- Holds the screw that tensions a drive chain on a farm carrier by pushing an axle housing along the chassis wall.
- Datum: the wall's outer face, at the vertical end edge of a 12 mm thick pad welded to the wall, level with the axle.
- The housing's flange is 12 mm thick and slides on the pad, so its edge lies 12 to 24 from the wall. That edge moves between 0 and 20 mm from the pad's end.
- An M12 jack screw, with a lock nut, acts on the flange's edge along the sliding direction.
- Load: up to 9.5 kN of chain pull back along the screw, should the housing's clamp bolts slip.
- The pad's face must stay clear for the housing.
- Mud and water. 400 a year.

The screw has to meet the flange's edge between 12 and 24 mm from the wall, so I put its thread at 19 mm. A block standing on the wall against the pad's end does the job. It is laser-cut from 12.7 mm S355 plate, tapped M12 and welded to the chassis.

The chain's pull tries to bend it over at the foot: 9.5 kN x 19 mm = 180 N m. A foot 44 mm wide and 12.7 thick has a section modulus of 1,183 mm³, which makes 153 MPa, under half the yield stress. The same thickness gives the thread seven turns, so the screw needs no separate nut to push against, only the one that locks it.

The lug is 35 mm tall, which leaves 10 mm of steel above the thread. The top corners are rounded to 10 mm, as hands and spanners work here. The welds run along the foot and up the sides, and stop below the pad's face.

The part in CadQuery (millimetres):

```python
"""Jack lug. Its screw pushes the axle housing along the wall to tighten the chain, and backs it against the chain's pull. It is welded at its foot and up its two sides, clear of the pad's face."""

import cadquery as cq

SLAB = 12.7
TUB_SIDE = 315
PAD_T = 12
PAD_FACE = TUB_SIDE + PAD_T
JACK_LUG = (44, 35)
JACK_Y = PAD_FACE + 7

lug = (
    cq.Workplane("XY")
    .box(*JACK_LUG, SLAB, centered=(True, False, False))
    .edges("|Z and >Y")
    .fillet(10)
    .faces(">Z")
    .workplane(origin=(0, JACK_Y - TUB_SIDE, SLAB))
    .hole(12)  # M12
)

result = lug
```
